In a ratcheting cutter's handle, a U-shaped pawl swings on this pin and passes the squeeze on to the blade. The handle's two cheeks have 5.0 mm holes; their inner faces are 17.3 mm apart and their outer faces 28 mm. The pawl's legs are 1.9 mm thick and 12.6 mm apart inside, with 5.2 mm holes, and they load the pin with up to 2,500 N in all. It goes in from the front and must come out again for repair, so a standard 4 mm E-clip, 0.7 mm thick, holds it at the back. Exposed to rain and grit, 20,000 a year.

Each leg pushes with 1,250 N, about 4 mm from the middle of the cheek that supports it. On a 4.97 mm pin that bends to roughly 1,250 × 4/12 = 420 MPa, too much for soft steel. I take case-hardened 16MnCr5, whose hard skin also stands up to the rocking pawl. The diameter leaves 0.03 mm of play in the cheeks.

The pin is cold headed with a domed head 7 mm across and 2 mm high, wide enough to stop it at a 5 mm hole. The groove is turned before hardening, and the shank is ground afterwards and nickel plated against rust. The groove is 4 mm in diameter and 0.75 mm wide, and starts 28.35 mm under the head, so the clip goes on over the 28 mm cheeks with 0.35 mm to spare. The far end has a 0.6 mm chamfer to find its way through four holes.

The model, in CadQuery:

```python
"""Drive pin."""

import math

import cadquery as cq

DRIVE_PIN_D = 5
RUNNING_PLAY = 0.03
CHEEK = 14
PIN_HEAD_D, PIN_HEAD, PIN_RIM, PIN_END, PIN_CHAMFER = 7, 2, 0.5, -16.9, 0.6
CLIP_BORE = 4
CLIP_GROOVE = 0.75
CLIP_Z = -15.1

shank = (DRIVE_PIN_D - RUNNING_PLAY) / 2

# domed head: a sphere centred on the pin's axis
dome = PIN_HEAD - PIN_RIM
dome_r = ((PIN_HEAD_D / 2) ** 2 + dome**2) / (2 * dome)
dome_x = PIN_HEAD_D / 4
dome_z = CHEEK + PIN_HEAD - dome_r + math.sqrt(dome_r**2 - dome_x**2)

pin = (
    cq.Workplane("XZ")
    .moveTo(0, PIN_END)
    .lineTo(shank - PIN_CHAMFER, PIN_END)
    .lineTo(shank, PIN_END + PIN_CHAMFER)
    .lineTo(shank, CHEEK)
    .lineTo(PIN_HEAD_D / 2, CHEEK)
    .lineTo(PIN_HEAD_D / 2, CHEEK + PIN_RIM)
    .threePointArc((dome_x, dome_z), (0, CHEEK + PIN_HEAD))
    .close()
    .revolve(360, (0, 0), (0, 1))
)

# clip groove
groove = (
    cq.Workplane("XY", origin=(0, 0, CLIP_Z))
    .circle(CLIP_BORE / 2 + 1)
    .circle(CLIP_BORE / 2)
    .extrude(CLIP_GROOVE)
)

result = pin.cut(groove)
```
